In a driverless tugger, a hold-down strap is drawn onto two batteries by two M6 rods, and one of these parts stands round each rod to stop the strap at the right height. It bears on the battery box's floor below and on the strap's underside 182 mm above. Hand-turned nuts may press it with up to 2 kN. The front one also passes through a 14 mm hole in a plate on the floor; the rear one stands between the two battery cases, which are 14 mm apart, and keeps them from moving together. Damp and dust are to be expected. 60 a year.

A plain length of tube does the whole job, so it is sawn square from stock and zinc-plated.

The 14 mm gap and the 6 mm rod leave little choice of section. I take 12 × 2 mm steel tube. Outside it has 1 mm each side to the batteries and to the plate's hole, so it drops in from above, yet the batteries can't shift far. Inside, the 8 mm bore leaves 1 mm round the rod, which the plating and a slightly bent rod can use.

The wall's area is π/4 × (12² − 8²) = 63 mm², so 2 kN gives 32 MPa. It would yield only at about 15 kN, before it could buckle.

Length is the one size that matters: 182 mm sets how far the strap's pads are squeezed, however hard someone turns the nuts.

CAD program (CadQuery, mm):

```python
"""Strap spacer."""

import cadquery as cq

PIPE_D = 28
PIPE_R = PIPE_D / 2
LOW_Z = 140
THIN = 1.5
BASE_Z = LOW_Z + PIPE_R
BOX_FLOOR_Z = BASE_Z + THIN
BATTERY = (350, 166, 175)
BATTERY_TOP_Z = BOX_FLOOR_Z + BATTERY[2]
STRAP_PAD = 7
STRAP_Z = BATTERY_TOP_Z + STRAP_PAD
SPACER_D = 12
SPACER_WALL = 2
SPACER_L = STRAP_Z - BOX_FLOOR_Z

spacer = (
    cq.Workplane("XY")
    .circle(SPACER_D / 2)
    .circle(SPACER_D / 2 - SPACER_WALL)
    .extrude(SPACER_L)
)

result = spacer
```
